A return spring, 32.8 ± 0.3 mm outside, must be guided where it enters the rear cap of an air cylinder, and the same part must close off the cap's hollow. From the shoulder of a 43.6 mm seat, 8.5 mm deep, a 36.4 mm pocket goes down 28.8 mm; about 50 mm² must stay free under and round the part for vented air. The hollow round the pocket's upper part is 42.5 mm across at the shoulder, which leaves the shoulder only 0.6 mm wide except at one rib. In that rib and the seat's wall runs a bypass to the cushion needle; the part must cover it from the hollow, yet leave its mouth open when the piston's rubber bumper lands on the cap's end. Toward the barrel, a piston cup of 37 mm bore comes over the part, its floor stopping 38 mm above the shoulder. At the bottom it carries the foot of a hollow spear, 33.15 mm across, open to the vent beneath. Trapped air inside peaks at an estimated 27 bar while the pocket stays vented, and loads the foot with 2.1 kN, spring included. Yearly need: 10,000.

The part is a thin sleeve with a press rim, so it is turned from 6061-T6 tube. It is anodised because the spring rubs on it.

The bore is 33.8 mm, which clears the largest spring by 0.35 mm a side while it is free. Compressed from a pitch of 14.6 mm to 2.9 mm, the spring grows 0.34 mm across, which leaves 0.18 mm a side. Above the rim the outside is 36.2 mm, 0.4 mm a side inside the piston cup, and the tube ends 2 mm short of the cup's floor. The rim, 43.68 mm, is pressed in at any angle, and trapped air pushes it onto its shoulder.

Below the rim the outside is 35.4 mm. That leaves a 0.5 mm gap, π × 35.9 × 0.5 = 56 mm², for the vented air. The wall there is only 0.8 mm: 2.7 × 16.9 / 0.8 = 57 MPa of hoop stress. It thickens to 1.1 mm near the floor, where bending adds to this; that corner is the weak spot and needs a fatigue test.

A ledge 0.8 mm thick carries the foot: 2,100 / (π × 33.2 × 0.8) = 25 MPa in shear.

CAD program (CadQuery, mm):

```python
"""Cushion tube. Guides the spring and, at any angle, closes the rear cap's hollow: the barrel breathes only through the spear in its floor, and past the cushion needle.
z = 0 is the cap's mounting face, 27 mm below the seat's shoulder; +z runs toward the barrel."""

import cadquery as cq

STROKE = 150
BODY_LEN = 106 + STROKE  # between the cylinder's mounting faces
CAP_LEN = 29.5
SPIGOT_LEN = 6
SPIGOT_END = CAP_LEN + SPIGOT_LEN
REAR_FLOOR = -1.5
TUBE_POCKET_D, TUBE_POCKET_FLOOR = 36.4, REAR_FLOOR - 0.3  # bored in the rear cap
HOUSING_SEAT_D, HOUSING_FLOOR = 43.6, 27
HOUSING_D = HOUSING_SEAT_D + 0.08
HOUSING_TOP = SPIGOT_END - 0.5  # sunk, so that the bumper leaves the bypass open
BUMPER_PROUD = 1.5
PISTON_X = SPIGOT_END + BUMPER_PROUD
PISTON_WEB = 4
RECESS_D = 37
NUT_SEAT_X = PISTON_X + PISTON_WEB
AIR_GAP = 0.5  # under the tube and round it, from the spear to the vent
REAR_TUBE_D, REAR_TUBE_BORE, REAR_TUBE_TAIL_D = RECESS_D - 0.8, 33.8, TUBE_POCKET_D - 2 * AIR_GAP
REAR_TUBE_START, REAR_TUBE_END = TUBE_POCKET_FLOOR + AIR_GAP, BODY_LEN - STROKE - NUT_SEAT_X - 2
FOOT_SEAT_D, LEDGE_BORE, LEDGE = 33.2, 31.6, REAR_TUBE_START + 0.8
REAR_TUBE_TAPER = 2  # beside the spring's closed end coil, the wall thickens toward the floor that bears the trapped air
FOOT_TOP = LEDGE + 1.5
PRESS_RIM = [(HOUSING_D / 2 - 0.3, HOUSING_FLOOR), (HOUSING_D / 2, HOUSING_FLOOR + 0.8), (HOUSING_D / 2, HOUSING_TOP)]
REAR_TUBE_TAIL = [(REAR_TUBE_TAIL_D / 2 - 0.4, REAR_TUBE_START), (REAR_TUBE_TAIL_D / 2, REAR_TUBE_START + 0.4), (REAR_TUBE_TAIL_D / 2, HOUSING_FLOOR)]
REAR_TUBE_OUTSIDE = [(REAR_TUBE_D / 2 - 0.3, REAR_TUBE_END), (REAR_TUBE_D / 2, REAR_TUBE_END - 1), (REAR_TUBE_D / 2, HOUSING_TOP)]
REAR_TUBE_INSIDE = [(REAR_TUBE_BORE / 2 + 0.6, REAR_TUBE_END), (REAR_TUBE_BORE / 2, REAR_TUBE_END - 2), (REAR_TUBE_BORE / 2, FOOT_TOP + REAR_TUBE_TAPER), (FOOT_SEAT_D / 2, FOOT_TOP - 0.2),
                    (FOOT_SEAT_D / 2, LEDGE), (LEDGE_BORE / 2, LEDGE), (LEDGE_BORE / 2, REAR_TUBE_START)]


def section(points):
    """A half section in the XZ plane, to be revolved about Z."""
    return cq.Workplane("XZ").polyline(points).close()


tube = section([*REAR_TUBE_TAIL, *PRESS_RIM, *reversed(REAR_TUBE_OUTSIDE), *REAR_TUBE_INSIDE]).revolve(360, (0, 0, 0), (0, 1, 0))

result = tube
```
